This plate carries the closing motor of a robot gripper and takes the thrust of its lead screw. Origin on the screw's axis; 200 a year.

- Below: a NEMA 17 motor, four M3 on a 31 mm square, pilot 22 mm by 2 mm.
- Above: a thrust bearing 8 x 14 x 4 round the 8 mm screw presses down with up to 385 N.
- Two 10 mm posts pass at radius 34 mm, at ±120° from x. They guide the carriage, so the screw must be centred on them. Each is cross-drilled for an M3 screw pointing at the axis.
- A third post ends under the plate at (34, 0), tapped M5.
- Two 6 mm standoffs, tapped M3, stand on top at (34, ±16).
- An M5x0.5 switch is screwed through a thread in the plate at (26, −9) and locked by one nut on top. A 3 mm lead with its plug already fitted passes at (35.5, −9), in a slit grommet for a 5 mm hole.
- The plate covers a 46 mm square housing.

The screw must stay in line with two posts, so the plate locates on the posts themselves. Two ears, 12 mm wide, have round notches that fit the 10 mm posts, and an M3 thread in each ear draws it tight. The notches and the 22 mm motor pilot are milled from the underside in one set-up, which ties screw and posts together.

It is 5 mm 6061 plate. The pilot recess takes 2.1 mm from below and the bearing's seat 1 mm from above, leaving a 1.9 mm web round the screw. At 385 N its bending stress is estimated at about 50 MPa, against some 270 MPa yield. The bearing's seat is 0.5 mm wider than the race, which can centre itself on the balls.

The plate runs out to x = 39 mm to carry the standoffs and the third post. The lead's plug won't pass a 5 mm hole, so a 3.4 mm slot opens that hole to the edge and the lead is laid in sideways.

CAD program (FreeCAD, mm):

```python
"""Deck."""

import FreeCAD as App
import Part
from FreeCAD import Vector
from math import atan2, cos, degrees, hypot, radians, sin, tan


def polar(radius, angle, centre=(0, 0)):
    return (centre[0] + radius * cos(radians(angle)), centre[1] + radius * sin(radians(angle)))


def heading(a, b):
    return degrees(atan2(b[1] - a[1], b[0] - a[0]))


def both(x, y):
    return [(x, y), (x, -y)]


PITCH = {2: 0.4, 2.5: 0.45, 3: 0.5, 4: 0.7, 5: 0.8}
CLEAR = {2: 2.4, 2.5: 2.9, 3: 3.4, 4: 4.5, 5: 5.5}
LEAD_IN = 0.3
PLAY = 0.05
POST_R, POST_D = 34, 10
GUIDE_ANGLES = (120, 240)
GUIDE_POSTS, DECK_POST = [polar(POST_R, angle) for angle in GUIDE_ANGLES], (POST_R, 0)
DECK_T = 5
DECK_END = 39
DECK_END_W = 40
DECK_EAR_R, DECK_EAR_W = 31.5, 12  # two notched ears centre the deck, and so the screw, on the guide posts
EAR_THREAD = 8.5
HOUSING_W = 46
HOUSING_CORNER = 4.5
LEAD_HOLE, LEAD_HOLE_D = (35.5, -9), 5  # the servo's lead passes the deck
LEAD_SLOT_W = 3.4  # it is laid into its grommet from the edge, plugs and all
STANDOFFS = both(34, 16)
MOTOR_SQUARE = 31
MOTOR_PILOT = 22
MOTOR_HOLES = [*both(MOTOR_SQUARE / 2, MOTOR_SQUARE / 2), *both(-MOTOR_SQUARE / 2, MOTOR_SQUARE / 2)]
MOTOR_PILOT_H = 2
THRUST_OD = 14
THRUST_SINK = 1
SCREW_HOLE_D = 9
SWITCH_AT = (26, -9)
SWITCH_D = 5


def turn(point, angle):
    return polar(hypot(*point), heading((0, 0), point) + angle)


def rounded(*corners):
    """A polygon whose corners (x, y, r) are rounded; (x, y) stays sharp."""
    points = [Vector(c[0], c[1], 0) for c in corners]
    bends = []
    for i, corner in enumerate(corners):
        p = points[i]
        if len(corner) == 2:
            bends.append((p,))
            continue
        r = corner[2]
        back = (points[i - 1] - p).normalize()
        ahead = (points[(i + 1) % len(points)] - p).normalize()
        half_angle = back.getAngle(ahead) / 2
        reach = r / tan(half_angle)
        middle = (back + ahead).normalize() * (r / sin(half_angle) - r)
        bends.append((p + back * reach, p + middle, p + ahead * reach))
    edges = []
    for i, bend in enumerate(bends):
        if len(bend) == 3:
            edges.append(Part.Arc(*bend).toShape())
        edges.append(Part.LineSegment(bend[-1], bends[(i + 1) % len(bends)][0]).toShape())
    return Part.Face(Part.Wire(edges))


def mirrored(side):
    """The corners of one side, and then those of the other, across the x axis."""
    return [*side, *[(x, -y, *r) for x, y, *r in side[::-1]]]


def face_at(origin, outward):
    return Vector(*origin), Vector(*outward)


def top(z):
    return face_at((0, 0, z), (0, 0, 1))


def spots(points, z, outward=(0, 0, 1)):
    return [face_at((*p, z), outward) for p in points]


DOWN = (0, 0, -1)


def drill(part, faces, d, depth):
    for origin, outward in faces:
        part = part.cut(Part.makeCylinder(d / 2, depth, origin, outward * -1))
    return part


def pilot_depth(size, depth):
    return depth + 2 * PITCH[size]


def tap(part, faces, size, depth):
    """A blind thread, with the tap drill's hole below it."""
    part = drill(part, faces, size, depth)
    return drill(part, faces, size - PITCH[size], pilot_depth(size, depth))


def lead_in(part, faces, d):
    for origin, outward in faces:
        part = part.cut(Part.makeCone(d / 2 + LEAD_IN, d / 2 - LEAD_IN, 2 * LEAD_IN, origin, outward * -1))
    return part


def pin_bore(part, points, d, low, high):
    """A hole right through, with a lead-in at each mouth."""
    part = drill(part, spots(points, high), d, high - low)
    return lead_in(part, spots(points, high) + spots(points, low, DOWN), d)


def deck_outline():
    half, end = HOUSING_W / 2, DECK_END_W / 2
    rear, front = (turn((DECK_EAR_R, way * DECK_EAR_W / 2), GUIDE_ANGLES[0]) for way in (1, -1))
    foot = (front[0] - (front[1] - half) / tan(radians(GUIDE_ANGLES[0])), half, 3.5)
    return rounded(*mirrored([(DECK_END, end, 3), (half, half, 10), foot, front, rear, (-half, half - HOUSING_CORNER, 1)]))


PILOT_DEPTH, THRUST_SEAT_D = MOTOR_PILOT_H + 2 * PLAY, THRUST_OD + 0.5  # the race floats, and is centred by its balls
EAR_FACES = [face_at((*polar(POST_R - POST_D / 2 + 0.5, angle), DECK_T / 2), (*polar(1, angle), 0)) for angle in GUIDE_ANGLES]


def make_deck():
    part = deck_outline().extrude(Vector(0, 0, DECK_T))
    part = drill(part, spots(GUIDE_POSTS, DECK_T), POST_D, DECK_T)
    part = drill(part, [top(DECK_T)], SCREW_HOLE_D, DECK_T)
    part = drill(part, [top(DECK_T)], THRUST_SEAT_D, THRUST_SINK)
    part = lead_in(part, [top(DECK_T)], THRUST_SEAT_D)
    part = drill(part, spots([(0, 0)], 0, DOWN), MOTOR_PILOT, PILOT_DEPTH)
    part = lead_in(part, spots([(0, 0)], 0, DOWN), MOTOR_PILOT)
    part = drill(part, spots(MOTOR_HOLES + STANDOFFS, DECK_T), CLEAR[3], DECK_T)
    part = drill(part, spots([DECK_POST], DECK_T), CLEAR[5], DECK_T)
    part = drill(part, spots([SWITCH_AT], DECK_T), SWITCH_D, DECK_T)
    part = tap(part, EAR_FACES, 3, EAR_THREAD)
    part = pin_bore(part, [LEAD_HOLE], LEAD_HOLE_D, 0, DECK_T)
    x, y = LEAD_HOLE
    part = part.cut(Part.makeBox(DECK_END, LEAD_SLOT_W, DECK_T, Vector(x, y - LEAD_SLOT_W / 2, 0)))
    return part.removeSplitter()


result = make_deck()
Part.show(result)
```
